- Closes a 148 L hydraulic tank, and carries its filters and filler.
- Datum: the tank's centre; x along, y across.
- Tank flange: 910 x 380 mm outside, corners 24 mm, 40 mm wide, under a rubber gasket. Blind M8 holes at x = ±144 and ±432 with y = ±167, and at x = ±432 with y = 0.
- Two filters at (±330, 60): 80 mm bowls hang into the oil. Each has an 8 mm flange, held by two M8 x 16 screws 58 mm before and behind its centre. The heavier weighs 2.2 kg.
- Filler breather with an M27 x 2 thread at (0, 90).
- 0.05 bar inside; spatter and dust outside.
- Yearly need: 12.

The lid must press the gasket evenly between screws up to 288 mm apart, and hold threads for three fittings. A flat S235 plate 8 mm thick does both without welded nuts or stiffeners. An M8 x 16 screw through an 8 mm filter flange then has 8 mm of thread, one diameter, which is ample for a 2 kg filter.

The pressure lifts with 5,000 Pa x 0.83 x 0.30 m = 1.2 kN, or 125 N a screw.

The outline matches the flange, with ten 9 mm holes. The filter openings are 82 mm, 1 mm clear of the bowls all round. The breather screws straight into the plate. The blank is laser-cut, then tapped; with no bends it stays flat on its gasket.

The model, in OpenSCAD:

```openscad
// Tank lid.

$fn = 96;
eps = 0.01;

SIDES = [-1, 1];
CLEAR_M8 = 9;
TANK_L = 910;
TANK_W = 380;
TANK_T = 4;
TANK_BEND = 20;
LID_T = 8;
LID_SCREWS = concat(
    [for (x = [-432, -144, 144, 432], y = [-167, 167]) [x, y]],
    [[-432, 0], [432, 0]]
);
FILTER_AT = [[-330, 60], [330, 60]];
FILTER_D = 80;
FILTER_SCREW = 58;
FILLER_AT = [0, 90];

// Through holes along z.
module holes(points, d) {
    for (p = points)
        translate([p[0], p[1], -eps])
            cylinder(d = d, h = LID_T + 2 * eps);
}

FILTER_SCREWS = [for (p = FILTER_AT, s = SIDES) [p[0], p[1] + s * FILTER_SCREW]];
FILLER_THREAD = 27;

module rounded_rectangle(l, w, r) {
    offset(r = r)
        square([l - 2 * r, w - 2 * r], center = true);
}

difference() {
    linear_extrude(height = LID_T)
        rounded_rectangle(TANK_L, TANK_W, TANK_BEND + TANK_T);
    holes(LID_SCREWS, CLEAR_M8);
    holes(FILTER_AT, FILTER_D + 2);
    holes(FILTER_SCREWS, 8);
    holes([FILLER_AT], FILLER_THREAD);  // M27 x 2
}
```
